- This cross-wall stands inside a small survey boat's hull and props the deck floor off the bottom.
- Datum: x from the centreline, z up from the joint between hull and deck.
- Bottom inside: flat at z −98 to x ±99, then rising outboard at 25°.
- Sides inside: x ±177 at z −62, ±190.5 at z 0, ±179.5 at z 47.
- Deck floor's underside: z 47, out to x ±90; further out the deck is higher.
- Two cable looms pass through, each needing 25 mm clear: battery leads at (−88, −50), signals at (88, −20).
- Load: up to 80 N down from the deck floor.
- Damp air, and bilge water at times. It is bonded in place.
- 120 a year.

The load is small and the wall is large, so low weight matters more than strength. Foam board 10 mm thick is enough: 80 N over the 180 mm that touches the deck floor is 80 / (180 × 10) = 0.044 MPa.

A laser cuts the outline and the holes in one pass, with no tool to pay for. The board must be closed-cell PET foam, which doesn't soak up bilge water. It must not be PVC, the usual boat foam: under a laser that gives off hydrogen chloride, which is poisonous. The outline follows the hull and stops about 1 mm short of the sides at the joint, which leaves room for glue and for the shells' scatter. Corners are rounded to 8 mm.

Both looms get 30 mm holes, 5 mm more than they need. They lie on opposite sides of the centreline, so the battery's current stays away from the signals. Two more 30 mm holes lie high up at x ±140.

The model, in CadQuery:

```python
"""Aft bulkhead, drawn flat: y here is the brief's z, and the thickness runs along z."""

import math
import cadquery as cq


def tan(degrees):
    return math.tan(math.radians(degrees))


WALL = 2
KEEL, KEEL_HALF, DEADRISE = -100, 100, 25
FLOOR = 49
INNER_KEEL = KEEL + WALL
BULKHEAD_T = 10
AFT_LOOM_HOLES = [(-88, -50), (88, -20)]  # power to port, signals to starboard


def bilge_z(x):
    """The height of the bottom's inside, outboard of its flat."""
    return KEEL + (x - KEEL_HALF) * tan(DEADRISE) + WALL / math.cos(math.radians(DEADRISE))


corners = [(KEEL_HALF - 5, INNER_KEEL), (176, bilge_z(176) + 0.2), (189.5, 0), (179, FLOOR - WALL)]
holes = AFT_LOOM_HOLES + [(-140, 25), (140, 25)]

result = (
    cq.Workplane("XY")
    .polyline(corners + [(-x, y) for x, y in reversed(corners)])
    .close()
    .extrude(BULKHEAD_T)
    .edges("|Z")
    .fillet(8)
    .faces(">Z")
    .workplane(origin=(0, 0, 0))
    .pushPoints(holes)
    .hole(2 * 15)
)
```
